In a robot vacuum, air has to pass from the dust bin's outlet to the suction fan, which this part also carries. Datum is the fan's upright axis and the deck's top. The bin's outlet is 64 mm wide, from 6.5 to 14 mm high, in a wall 40.4 mm ahead of the axis; the bin slides in from above. The fan weighs 0.2 kg. Its 28 mm inlet faces down at 17.5 mm, and its four ears rest at 23 mm, 37 mm from the axis, at ±60° and ±135° from straight ahead. Fixing bosses, 6 mm high, stand on the deck 9 mm ahead at ±41 mm. Gearcases leave 46 mm either side of the centre line. The path is under suction from a 60 W fan, so every joint must seal. The quantity is 200,000 a year.

Only 17.5 mm of height is free, so the duct is a shallow box that uses the deck as its floor. Open below, it leaves the mould simply but for the slot in its front face, which needs a slide that draws forward. PC-ABS gives walls of 2.3 mm, 2 mm in front, and a roof of 2 mm.

All three joints leave a gap for foam. The box stands 1 mm off the deck for a 1.5 mm gasket. Its roof at 16 mm leaves 1.5 mm under the fan for a 2.2 mm ring. The front face stands 38.3 mm ahead of the axis, 2.1 mm from the bin, for a 3 mm seal. That face rises 2 mm above the roof so that it backs the seal's upper edge when the bin slides past.

The slot repeats the bin's 64 × 7.5 mm, or 480 mm². The hole to the fan is 29 mm across, 660 mm², so the duct adds no narrower point. Four posts lift the fan's ears to 23 mm, and two side ears reach the deck's bosses.

The part in FreeCAD (millimetres):

```python
"""Fan duct, built in its place in the robot: x is forward, the fan's axis stands at x = -137, y = 0, and the deck's top lies at z = 29."""

import math
import FreeCAD as App
import Part
from FreeCAD import Vector

SKIRT = 26  # the deck's underside
TOP = 84
WALL = 3  # thickness of the deck
CASE = 2  # thickness of the duct's roof and ears
DECK = SKIRT + WALL
PILOT, CLEAR = 2.3, 3.2  # ST2.9


def polar(r, angle, about=(0, 0)):
    return (about[0] + r * math.cos(math.radians(angle)), about[1] + r * math.sin(math.radians(angle)))


def both(*points):
    """Each point and its mirror image on the other side."""
    return [(x, side * y) for x, y in points for side in (-1, 1)]


BIN_X = (-97, -17)
OUTLET, OUTLET_Z = 64, (35.5, 43)
FAN_X = -137
FAN_Z = 46.5
FAN_INLET = 28
FAN_EARS = [polar(37, a, (FAN_X, 0)) for a in (60, 135, -60, -135)]
DUCT_TOP, DUCT_SCREWS = 45, both((-128, 41))
SEAT = 35  # top of the bosses that small units stand on


def hull(*circles, z=0, grow=0):
    """The outline that a band takes round circles (x, y, r), at level z."""
    circles = [(x, y, r + grow) for x, y, r in circles]
    touched = [max(circles, key=lambda c: c[0] * math.cos(a) + c[1] * math.sin(a) + c[2]) for a in (math.radians(k + 0.4) for k in range(360))]
    circles = [c for c, before in zip(touched, touched[-1:] + touched) if c != before]
    ways = [math.degrees(math.atan2(b[1] - a[1], b[0] - a[0]) - math.acos((a[2] - b[2]) / math.dist(a[:2], b[:2]))) for a, b in zip(circles, circles[1:] + circles[:1])]
    edges = []
    for k, (x, y, r) in enumerate(circles):
        turn, after = (ways[k] - ways[k - 1]) % 360, circles[(k + 1) % len(circles)]
        start, middle, end = (Vector(*polar(r, ways[k] - turn * part, (x, y)), z) for part in (1, 0.5, 0))
        edges.append(Part.Arc(start, middle, end).toShape())
        edges.append(Part.LineSegment(end, Vector(*polar(after[2], ways[k], after[:2]), z)).toShape())
    return Part.Wire(edges)


def drafted(plan, z0, z1, draft=0.6, grow=0):
    """A solid from a plan at level z0 to level z1, narrowing on the way by the draft."""
    inset = abs(z1 - z0) * math.tan(math.radians(draft))
    return Part.makeLoft([plan(z0, grow), plan(z1, grow - inset)], True, True)


def edges_at(shape, z):
    return [edge for edge in shape.Edges if all(abs(v.Z - z) < 1e-4 for v in edge.Vertexes)]


def domed(plan, z0, z1, r, draft=0.6, grow=0):
    """A drafted solid whose edges at z1 are rounded: the outside of a shell, or the room in it."""
    solid = drafted(plan, z0, z1, draft, grow)
    return solid.makeFillet(r, edges_at(solid, z1))


def pins(d, places, z0, z1, draft=0.6):
    """Round solids from z0 to z1, narrowing on the way by the draft."""
    height = abs(z1 - z0)
    inset = height * math.tan(math.radians(draft))
    way = Vector(0, 0, math.copysign(1, z1 - z0))
    return [Part.makeCone(d / 2, d / 2 - inset, height, Vector(x, y, z0), way) for x, y in places]


def pilots(d, places, z0, z1):
    """Holes for tapping screws, from their mouths at z0."""
    return pins(d + 0.05, places, z0, z1, 0.55)


DUCT_X = BIN_X[0] - 1.7


def outlet():
    box = Part.makeBox(4, OUTLET, OUTLET_Z[1] - OUTLET_Z[0], Vector(DUCT_X - 3, -OUTLET / 2, OUTLET_Z[0]))
    return box.makeFillet(2, [edge for edge in box.Edges if edge.BoundBox.XLength > 1])


def duct_plan(z, grow=0):
    half = OUTLET / 2 + 1.5
    return hull(*((DUCT_X - 2.7, y, 3) for y in (-half, half)), (FAN_X, 0, 31), *((x, y, 4) for x, y in FAN_EARS), z=z, grow=grow)


def lip_plan(z, grow=0):
    half = OUTLET / 2 + 4.5
    x0, x1 = DUCT_X - 2.2 - grow, DUCT_X + 0.3 + grow
    y0, y1 = 3 - half - grow, half - 3 + grow
    return Part.makePolygon([Vector(x0, y0, z), Vector(x1, y0, z), Vector(x1, y1, z), Vector(x0, y1, z), Vector(x0, y0, z)])


FAN_SEAT = FAN_Z + 5.5


def duct_ears():
    plans = [hull((x, y, 3.8), (x, math.copysign(31, y), 5), z=SEAT) for x, y in DUCT_SCREWS]
    return [Part.Face(plan).extrude(Vector(0, 0, CASE)) for plan in plans]


def make_fan_duct():
    duct = drafted(duct_plan, DECK + 1, DUCT_TOP)
    lip = drafted(lip_plan, DUCT_TOP - 1, DUCT_TOP + 2)
    duct = duct.multiFuse([lip] + duct_ears()).removeSplitter()

    duct = duct.cut(domed(duct_plan, DECK + 1, DUCT_TOP - CASE, CASE / 4, grow=-2.3))
    duct = duct.cut(Part.makeBox(2, 100, TOP - DECK, Vector(DUCT_X, -50, DECK)))
    duct = duct.cut(outlet())
    duct = duct.cut(Part.makeCylinder((FAN_INLET + 1) / 2, CASE, Vector(FAN_X, 0, DUCT_TOP - CASE)))
    for x, y in DUCT_SCREWS:
        duct = duct.cut(Part.makeCylinder(CLEAR / 2, CASE, Vector(x, y, SEAT)))
    duct = duct.removeSplitter()

    duct = duct.multiFuse(pins(6.2, FAN_EARS, DUCT_TOP, FAN_SEAT)).removeSplitter()
    for hole in pilots(PILOT, FAN_EARS, FAN_SEAT, DUCT_TOP - 1.2):
        duct = duct.cut(hole)
    return duct


result = make_fan_duct()
Part.show(result)
```
